This pinion turns the output gear of a strong servo and runs on a fixed pin. Measure heights from its lower end.

- Pin: hardened, 4.98 mm across, with a 0.4 mm fillet at its foot and a grease groove 0.15 mm deep from 7.8 to 9.8. Thrust faces lie at 0 (8.6 mm across) and 17.8.
- Output gear: 32 teeth, module 0.8, 20°, shift -0.4, from 0 to 10.3, on a centre distance of 18 mm.
- A separate driving wheel, 7 mm thick, goes on from above, over the output gear, and brings 8.6 N·m at stall. Its tooth force of 800 N pushes the same way as the output gear's 1,530 N.
- Speed is up to 137 rpm, and it is greased at assembly.
- Some end play is needed.

Plan for 600 a year.

With 45 teeth in the pair, the pinion has 13, shifted +0.4 against undercut. Its root is 9.04 mm across, too small to hold useful ball bearings round a 5 mm pin. At 137 rpm the bore slides at only 0.036 m/s, so it runs directly on the greased pin. Less the pin's 2 mm groove and the bore's 0.4 mm chamfer, 15.25 mm of the length bears, and the mean pressure is 2,330 N / (5 × 15.25 mm) = 30.6 MPa. The bore is ground to 5 mm for 0.02 mm of play, and 2 mm of steel remains under the teeth.

The teeth run full height for 10.65 mm, just past the output gear. Above that they are topped from 12.64 to 11 mm and serve as the wheel's spline, with a shoulder under it. A shallow relief lets the wheel seat there.

The length of 17.65 mm gives 0.15 mm of end play. A 0.4 mm chamfer clears the pin's fillet. The piece is hobbed from 16MnCr5 and case-hardened, for both teeth and bore.

The part in build123d (millimetres):

```python
"""Third pinion. Runs greased on the gear pin. Origin: its lower end."""

import math
from build123d import *

BASE_H = 12.7
BODY_H = 47.4
LEAD_IN = 0.3  # chamfer at the mouth of seats and on the ends of shafts
CEILING = 14  # depth of the gear pocket
LEDGE_DEPTH = 12.1
PLATE_T = 7.4
END_PLAY = 0.15  # of each shaft
STAGES = [(0.3, 16, 81, 2), (0.3, 13, 83, 3.5), (0.6, 12, 36, 7), (0.8, 13, 32, 10.3)]
PRESSURE_ANGLE, SHIFT = 20, 0.4  # pinions are shifted out and wheels in
THINNING = 0.02  # each tooth is so much thinner; with the gear pin's play the output has 0.45 degrees of backlash
PINIONS = [(m, z, SHIFT) for m, z, _, _ in STAGES]
FACES = [stage[3] for stage in STAGES]
THIRD_STUB = (10, 11, 4)
UNDERCUT_W, UNDERCUT_DEPTH = 0.5, 0.1  # relief at each shoulder that is ground or seats a splined wheel
PIN_D = 5
PIN_FILLET = 0.4
LAND_H = 0.5
INSERT_PROUD = 0.4
Z_JOINT = BASE_H + BODY_H
Z_CEILING = Z_JOINT + CEILING
Z_PLATE = Z_JOINT - LEDGE_DEPTH
Z_PLATE_TOP = Z_PLATE + PLATE_T
Z_THIRD = Z_PLATE_TOP + LAND_H
Z_INSERT = Z_CEILING - INSERT_PROUD
THIRD_L = Z_INSERT - Z_THIRD - END_PLAY


def tip_d(gear):
    module, teeth, shift = gear
    return module * (teeth + 2 + 2 * shift)


def half_tooth(gear, radius, wider=0):
    """Half the angle of a tooth at that radius, in degrees."""
    module, teeth, shift = gear
    alpha = math.radians(PRESSURE_ANGLE)
    thickness = module * (math.pi / 2 + 2 * shift * math.tan(alpha)) - THINNING + wider
    roll = math.acos(min(1, module * teeth / 2 * math.cos(alpha) / radius))
    return math.degrees(thickness / (module * teeth) + math.tan(alpha) - alpha - math.tan(roll) + roll)


def polar(radius, angle):
    return radius * math.cos(math.radians(angle)), radius * math.sin(math.radians(angle))


def gear_outline(gear, turn=0):
    """The first tooth points along +x; turn moves it on by that share of a pitch."""
    module, teeth, shift = gear
    pitch, tip = 360 / teeth, tip_d(gear) / 2
    root = tip - 2.25 * module
    foot = max(module * teeth / 2 * math.cos(math.radians(PRESSURE_ANGLE)), root + 0.35 * module)
    radii = [foot + (tip - foot) * k / 4 for k in range(5)]
    with BuildLine() as tooth:
        rising = Spline([polar(r, -half_tooth(gear, r)) for r in radii])
        falling = Spline([polar(r, half_tooth(gear, r)) for r in reversed(radii)])
        ThreePointArc(rising @ 1, (tip, 0), falling @ 0)
        ThreePointArc(falling @ 1, polar(root, pitch / 2), polar(foot, pitch - half_tooth(gear, foot)))
    with BuildSketch() as outline:
        with BuildLine():
            add([edge.rotate(Axis.Z, (k + turn) * pitch) for k in range(teeth) for edge in tooth.edges()])
        make_face()
    return outline.sketch


def wheel_shoulder(stub, shoulder, way):
    """Half section (radius, z) of the relief between a shoulder and the spline that runs that way from it."""
    return [(stub - UNDERCUT_DEPTH, shoulder), (stub - UNDERCUT_DEPTH, shoulder + way * UNDERCUT_W), (stub, shoulder + way * UNDERCUT_W)]


def half_section(points):
    with BuildSketch(Plane.XZ) as section:
        Polygon(*points, align=None)
    return section.sketch


def tooth_gaps(gear, z, turn=0):
    """What the hob takes away, as a sketch at height z."""
    with BuildSketch(Plane.XY.offset(z)) as gaps:
        Circle(tip_d(gear) / 2 + 1)
        add(gear_outline(gear, turn), mode=Mode.SUBTRACT)
    return gaps.sketch


def third_pinion_section():
    bore, tip, stub, shoulder = PIN_D / 2, tip_d(PINIONS[3]) / 2, THIRD_STUB[1] / 2, THIRD_L - FACES[2]
    return [(bore, PIN_FILLET), (bore + PIN_FILLET, 0), (tip - LEAD_IN, 0), (tip, LEAD_IN), (tip, shoulder), *wheel_shoulder(stub, shoulder, 1),
            (stub, THIRD_L - LEAD_IN), (stub - LEAD_IN, THIRD_L), (bore, THIRD_L)]


with BuildPart() as pinion:
    revolve(half_section(third_pinion_section()), Axis.Z)
    extrude(tooth_gaps(PINIONS[3], 0), THIRD_L, mode=Mode.SUBTRACT)

result = pinion.part
```
